An air cylinder presses a freely turning tool onto a can while the can is welded. You design the housing between the cylinder's tool plate and the tool's shaft; 200 a year.

Measure downward from the tool plate's flat underside, on the shaft's axis. The plate is 88 mm across, with four M4 threads on a 78 mm circle. The shaft is 17 mm and comes up from below. It carries a radial bearing, 17 × 35 × 10, at 26 to 36 mm, with a 28 mm locknut above it. A thrust bearing, 17 × 30 × 9, lies at 57 to 66 mm on a 26 mm collar. The tool itself starts at 78 mm and must turn clear.

The force is 400 N downward at up to 300 rpm. On the way up the housing lifts the tool. Some spatter reaches this area.

Two bearings share the work, so the bore has two seats with a shoulder between them. Pressing goes through the lower side of the shoulder into the thrust bearing. That ring runs from 25 to 30 mm, 216 mm², so 400 N gives about 2 MPa. Lifting goes through its upper side, where the radial bearing's outer ring rests.

The radial bearing alone centres the shaft. Its seat is 35 mm, while the thrust bearing's bore is 30.3 mm for a 30 mm washer, so the two never fight. The 25 mm hole between them clears the turning inner ring.

The housing is 72 mm long. It covers the thrust bearing and part of the collar against spatter, and stops 6 mm above the tool. The body is 68 mm across, which leaves room beside it for the M4 heads under a 90 mm flange, 12 mm thick.

It is turned and bored from both ends in 6061, drilled in a jig and anodised.

CAD program (CadQuery, mm):

```python
"""Pad housing. z runs up along the shaft's axis from the floor; the tool plate's underside is z = 1352."""

import cadquery as cq

CLEAR = {3: 3.4, 4: 4.5, 5: 5.5, 6: 6.6, 8: 9}
TOOL_PLATE, PAD_PCD = (1352, 1362), 78
PAD_HOUSING_Z, THRUST_Z, RADIAL_Z = (1280, 1340), 1286, 1316


def turned(profile):
    """Revolves (diameter, z) corners about z."""
    return cq.Workplane("XZ").polyline([(d / 2, z) for d, z in profile]).close().revolve(360, (0, 0), (0, 1))


THRUST, RADIAL = (17, 30, 9), (17, 35, 10)  # 51103 and 6003
PAD_HOUSING = [(THRUST[1] + 1, PAD_HOUSING_Z[0]), (67, PAD_HOUSING_Z[0]), (68, PAD_HOUSING_Z[0] + 0.5), (68, PAD_HOUSING_Z[1]), (90, PAD_HOUSING_Z[1]), (90, TOOL_PLATE[0]),
               (RADIAL[1] + 1, TOOL_PLATE[0]), (RADIAL[1], TOOL_PLATE[0] - 0.5), (RADIAL[1], RADIAL_Z), (25, RADIAL_Z), (25, THRUST_Z + THRUST[2]),
               (THRUST[1] + 0.3, THRUST_Z + THRUST[2]), (THRUST[1] + 0.3, PAD_HOUSING_Z[0] + 0.35)]

housing = (
    turned(PAD_HOUSING)
    .faces(">Z")
    .workplane(origin=(0, 0, TOOL_PLATE[0]))
    .polarArray(PAD_PCD / 2, 45, 360, 4)
    .hole(CLEAR[4])
)

result = housing
```
